Two pins end the travel of a robot's shoulder joint, one at each end of its range. A lug on the moving link strikes the pin from the side, 250 mm from the joint's axis.

Take the mouth of the pin's seat as datum. The lug covers everything from 11 mm above it upward. A bought polyurethane cap, with a bore of 39 mm and 35 mm deep, stretches over the pin and softens the blow. Below the mouth there is at least 79 mm of ductile iron in a boss about 75 mm across, and the seat is yours to choose. Behind the front pin three 6.6 mm holes lead on through the iron, to drive it out by; behind the rear one there are none. The pin must never work loose.

Size it for an overrun at hand speed: the drive's peak of 17,500 N m together with 9,500 N m from the load's weight. After a crash at full speed the pins are renewed. The place is oily and indoors. We build 300 robots a year, so 600 pins.

The blow is (17,500 + 9,500) / 0.25 = 108 kN. It acts over the pin's top 24 mm, so its middle is 23 mm above the seat. On a 40 mm pin that bends the steel to about 400 MPa at the mouth, and somewhat more inside the seat. I use 42CrMo4 hardened to 40 HRC, which yields well above that.

The iron round the seat is the weaker side. With 70 mm of the pin sunk in, the pressure at the mouth is about 230 MPa. The depth does this: with half of it the pressure would be about 610 MPa. It still leaves at least 9 mm of iron below.

One diameter from end to end keeps the pin's outside a plain turned and ground cylinder, 105 mm long. It is 40.04 mm thick for a press fit in a 40 mm seat, and the same diameter stretches the cap by 2.7%, which holds it on. Both ends have a 0.5 mm chamfer for pressing in.

The rear seat is blind: under a solid pin the shut-in air would push back against the press, and a bent pin couldn't be drawn out again. So an 8 mm hole runs right through the pin's axis, tapped M20 for 25 mm from the outer end, both cut before hardening. With the cap off, an M20 screw of class 10.9 and a hollow jack can pull with 200 kN; the seat grips a straight pin with about 80, and a bent one with more. The thread and its drilled hole end above the mouth, where the 8 mm hole adds less than 1% to the bending stress.

The part in build123d (millimetres):

```python
"""Stop pin."""

import math
from collections import namedtuple
from build123d import *

LEAD_IN = 0.5
PITCH = {3: 0.5, 4: 0.7, 5: 0.8, 6: 1, 8: 1.25, 10: 1.5, 12: 1.75, 16: 2, 20: 2.5, 24: 3}
Clip = namedtuple("Clip", "t groove slot lug back")  # DIN 471, by the shaft's diameter; 24 is DIN 472, for a bore
CLIPS = {12: Clip(1, 11.5, 1.1, 3.3, 1.8), 15: Clip(1, 14.3, 1.1, 3.6, 2.2), 17: Clip(1, 16.2, 1.1, 3.8, 2.3), 25: Clip(1.2, 23.9, 1.3, 4.4, 3),
         28: Clip(1.5, 26.6, 1.6, 4.7, 3.2), 30: Clip(1.5, 28.6, 1.6, 5, 3.5), 42: Clip(1.75, 39.5, 1.85, 6.5, 4.5), 24: Clip(1.2, 25.2, 1.3, 4.4, 2.6)}
CORD_GROOVE = (2.7, 1.5)
STOP_H = 35
A2_STOP_SEAT = (40, 70)
STOP_GRIP = 1.001


def up(x=0, y=0, z=0):
    return Plane((x, y, z), (1, 0, 0), (0, 0, 1))


def down(x=0, y=0, z=0):
    return Plane((x, y, z), (1, 0, 0), (0, 0, -1))


# A cut goes into its plane to depth, and clears what stands above it.
Cut = namedtuple("Cut", "kind name plane spots size depth above cored r pitch", defaults=(0, (0, 0), 0, 0))
MIDDLE = [(0, 0)]


def drill(name, plane, spots, d, depth, above=0):
    return Cut("drill", name, plane, spots, d, depth, above)


def tap(name, plane, spots, m, depth, above=0, pitch=0):
    return Cut("tap", name, plane, spots, m, depth, above, pitch=pitch or PITCH[m])


def pilot_hole(cut):
    """Diameter and full depth of the drill that opens a hole."""
    if cut.kind == "tap":
        return round(cut.size - cut.pitch + 0.01, 1), cut.depth + 2 * cut.pitch
    if cut.kind == "ream":
        return cut.size - (0.5 if cut.size > 13 else 0.2), cut.depth + 2
    return cut.size, cut.depth


def cutter(cut):
    """The room that one cut leaves, about its own origin."""
    with BuildPart() as room:
        if cut.kind in ("face", "pocket"):
            with BuildSketch(Plane.XY.offset(-cut.depth)):
                if not cut.r:
                    Rectangle(*cut.size)
                elif 2 * cut.r < min(cut.size):
                    RectangleRounded(*cut.size, cut.r)
                else:
                    SlotOverall(cut.size[1], cut.size[0], rotation=90)
            extrude(amount=cut.depth + cut.above)
        elif cut.kind == "slot":
            with BuildSketch(down()):
                SlotOverall(*cut.size)
            extrude(amount=cut.depth)
            with BuildSketch(down()):
                SlotOverall(*[size + 2 * LEAD_IN for size in cut.size])
            extrude(amount=LEAD_IN, taper=45)
        elif cut.kind == "arc":
            extrude(arc_slot(cut.r, *cut.size), amount=cut.depth, dir=(0, 0, -1))
        elif cut.kind == "tongue":
            extrude(disc(2 * cut.r) - arc_slot(cut.r, *cut.size), amount=cut.depth, dir=(0, 0, -1))
        else:
            r = cut.size / 2
            line = [(r + LEAD_IN, 0), (r, -LEAD_IN)] if cut.kind == "seat" else [(r, cut.above)]
            line.append((r, -cut.depth))
            bottom = cut.depth
            if cut.kind in ("drill", "tap", "ream"):
                d, depth = pilot_hole(cut)
                line += [] if cut.kind == "drill" else [(d / 2, -cut.depth), (d / 2, -depth)]
                bottom = depth + d / 2 / math.tan(math.radians(70))
            with BuildSketch(Plane.XZ):
                Polygon((0, -bottom), *line[::-1], (0, cut.above), align=None)
            revolve(axis=Axis.Z)
    return room.part


def places(cut, lift=0):
    return [cut.plane.location * Pos(x, y, lift) for x, y in cut.spots]


def machined(blank, cuts, cores=()):
    """A blank, less its cores and its cuts."""
    rooms = [cutter(cut) for cut in cuts]
    with BuildPart() as piece:
        add(blank)
        for core in cores:
            add(core, mode=Mode.SUBTRACT)
        for cut, room in zip(cuts, rooms):
            with Locations(*places(cut)):
                add(room, mode=Mode.SUBTRACT)
    return piece.part


def spun(plane, line):
    """A solid of revolution about a plane's normal, through points (radius, height)."""
    with BuildPart() as form:
        with BuildSketch(Plane(plane.origin, plane.x_dir, -plane.y_dir)):
            Polygon(*line, align=None)
        revolve(axis=Axis(plane.origin, plane.z_dir))
    return form.part


def disc(r):
    with BuildSketch() as outline:
        Circle(r)
    return outline.sketch


def arc_slot(r, sweep, width):
    """A round-ended band about the origin, with its middle on X."""
    with BuildSketch() as outline:
        with BuildLine(mode=Mode.PRIVATE):
            middle = CenterArc((0, 0), r, -sweep / 2, sweep)
        SlotArc(middle, width)
    return outline.sketch


Round = namedtuple("Round", "start outside inside cuts clips cords", defaults=((), (), (), ()))
# The rear seat is blind: its air leaves through the pin, and a screw in the thread draws the pin out
STOP_PIN = Round(-A2_STOP_SEAT[1], [(A2_STOP_SEAT[0] * STOP_GRIP, STOP_H)], (),
                 [drill("air way", up(z=STOP_H), MIDDLE, 8, STOP_H + A2_STOP_SEAT[1] + 1), tap("drawing thread", up(z=STOP_H), MIDDLE, 20, 25)])


def stepped(start, steps, way):
    """Radius and Z along a stepped outside (way 1) or bore (way -1), with every free edge chamfered."""
    line = []
    for k, (d, end) in enumerate(steps):
        drops = [way * (d - steps[j][0]) / 2 if 0 <= j < len(steps) else 1 for j in (k - 1, k + 1)]
        first, last = [LEAD_IN if drop > 0.9 else max(drop, 0) for drop in drops]
        line += [(d / 2 - way * first, start), (d / 2, start + first), (d / 2, end - last), (d / 2 - way * last, end)]
        start = end
    return list(dict.fromkeys((round(r, 4), round(z, 4)) for r, z in line))


def ring(d, bore_d, z0, z1):
    return spun(up(), [(bore_d / 2, z0), (d / 2, z0), (d / 2, z1), (bore_d / 2, z1)])


def groove_span(d, z, way):
    return sorted((z, z + way * CLIPS[d].slot))


def cord_span(z):
    return z - CORD_GROOVE[0] / 2, z + CORD_GROOVE[0] / 2


def cord_floor(form):
    return round(form.outside[0][0]) - 2 * CORD_GROOVE[1]


form = STOP_PIN

end = form.outside[-1][1]
inside = stepped(form.start, form.inside, -1) if form.inside else [(0, form.start), (0, end)]
grooves = [ring(d + math.copysign(1, d - CLIPS[d].groove), CLIPS[d].groove, *groove_span(d, z, way)) for d, z, way in form.clips]
grooves += [ring(form.outside[0][0] + 1, cord_floor(form), *cord_span(z)) for z in form.cords]

result = machined(spun(up(), stepped(form.start, form.outside, 1) + inside[::-1]), form.cuts, grooves)
```
